This part of a robot's vacuum pad seals on oily steel panels and carries 3 kg at 60 kPa of vacuum with a factor of four, and 167 N without leaving its screw; we need 20,000 a year. Measured down from the ball joint's flat 26 mm face, the hollow screw has an 8.5 mm shank to 4.3 mm and a round-rimmed head, 20.5 mm across, from there to 6 mm; it enters from the panel's side and must stay off the panel. A rigid ring, level with the face, hoops the part's top with a 23 mm bore, a bead narrowing to 22.3 mm at 1.4 mm down, and a stop at 2.5 mm down that reaches out to 26.4 mm, where a rim runs on to 3 mm down, while the whole part must fit within 60 mm across and 16 mm high.

Four times 29.4 N at 60 kPa needs a suction circle of 50 mm. A 1.5 mm flat land round it makes the seal. I choose nitrile for the oil, compression moulded, with the mould parting at the lip's outer edge so that flash stays off the land.

The skirt thins from about 3 mm at the neck to 0.4 mm at the edge. Its lip may slide inwards and let go at about 75 N, not 118 N, which needs a test. The screw's head snaps into a socket past an 18.2 mm catch, stretching it by 13%. The catch is sloped at 45° behind, which lets both the head and the mould's core out again.

Over the head lie 4.8 mm of rubber. The 4.3 mm shank squeezes them by 0.5 mm and seals the top. A 23.4 mm seat fills the ring's bore tightly, with a groove for the bead and a shoulder for the stop.

CAD program (build123d, mm):

```python
"""Cup. Skirt, neck and ring seat in one rubber moulding, standing on its lip."""

import math
from build123d import *

lip_d = 53
lip_edge = 0.4  # a knife edge would not fill in the mould
skirt_height = 6.5  # where the outer cone meets the neck
neck_d = 26
neck_fillet = 1
height = 14
bore_d = 8
suction_d = 50  # inner edge of the flat sealing land
cavity_depth = 6  # where the inner cone, drawn on, would meet the bore
lead_in = 0.3  # on the edges that pass each other in assembly
socket_d = 20.5
socket_floor = 7.5  # the flange's underside, well clear of the work with the skirt drawn flat
socket_height = 1.7
socket_round = 0.8
mouth_d = 20  # where the socket opens into the suction cone
catch_d = 18  # keeps the screw in the cup, and stretches by a seventh over flange and mould core
catch_z = 6.7
catch_angle = 45  # of its back to the axis, so that flange and core come out again
catch_round = 0.5
ring_bore = 23
ring_height = 3
collar_height = 2.5  # from the top to the step that stops on the cup's shoulder
bead_entry_d = 23.8  # wider than the rubber seat, where the bead's lead-in starts
bead_proud = 0.5  # before its crest is rounded
bead_z = 1.7  # its crest above the ring's rim
bead_back_angle = 60  # to the axis; steep, so that the rubber can't push the ring off
bead_round = 0.3
squeeze = 0.4  # of the rubber seat in the ring's bore, on the diameter; much more would roll its edge under
socket_roof = socket_floor + socket_height
catch_top = catch_z + (socket_d - catch_d) / 2 / math.tan(math.radians(catch_angle))
mouth_z = cavity_depth * (suction_d - mouth_d) / (suction_d - bore_d)
ring_z = height - ring_height
shoulder_z = height - collar_height
seat_d = ring_bore + squeeze
bead_d = ring_bore - 2 * bead_proud
bead_top = bead_z + bead_proud / math.tan(math.radians(bead_back_angle))
groove_d = bead_d + squeeze


def corner(sketch, d, z):
    """The corner of a half section at diameter d and height z."""
    return sketch.vertices().sort_by_distance((d / 2, z, 0))[0]


def rim(part, d, z):
    """The circular edge of diameter d at height z."""
    circles = part.edges().filter_by(GeomType.CIRCLE)
    return min(circles, key=lambda edge: abs(edge.radius - d / 2) + abs(edge.arc_center.Z - z))


with BuildPart() as cup:
    # Skirt and neck, stepped down to the ring's seat with the groove for its bead
    with BuildSketch(Plane.XZ) as outline:
        Polygon((0, 0), (lip_d / 2, 0), (lip_d / 2, lip_edge), (neck_d / 2, skirt_height),
                (neck_d / 2, shoulder_z), (bead_entry_d / 2, shoulder_z), (groove_d / 2, ring_z + bead_z),
                (seat_d / 2, ring_z + bead_top), (seat_d / 2, height), (0, height), align=None)
        fillet(corner(outline, neck_d, skirt_height), neck_fillet)
        fillet(corner(outline, groove_d, ring_z + bead_z), bead_round)
    revolve(axis=Axis.Z)

    # Suction cone, and the flange's socket behind a catch that is ramped both ways
    with BuildSketch(Plane.XZ) as hollow:
        Polygon((0, 0), (suction_d / 2, 0), (mouth_d / 2, mouth_z), (catch_d / 2, catch_z),
                (socket_d / 2, catch_top), (socket_d / 2, socket_roof), (0, socket_roof), align=None)
        fillet(corner(hollow, socket_d, socket_roof), socket_round)
        fillet([corner(hollow, mouth_d, mouth_z), corner(hollow, catch_d, catch_z),
                corner(hollow, socket_d, catch_top)], catch_round)
    revolve(axis=Axis.Z, mode=Mode.SUBTRACT)

    # Bore for the screw's shank
    Hole(bore_d / 2)

    # Lead-ins for the ring and for the screw's shank
    fillet([rim(cup, seat_d, height), rim(cup, neck_d, shoulder_z), rim(cup, bore_d, socket_roof)], lead_in)

result = cup.part
```
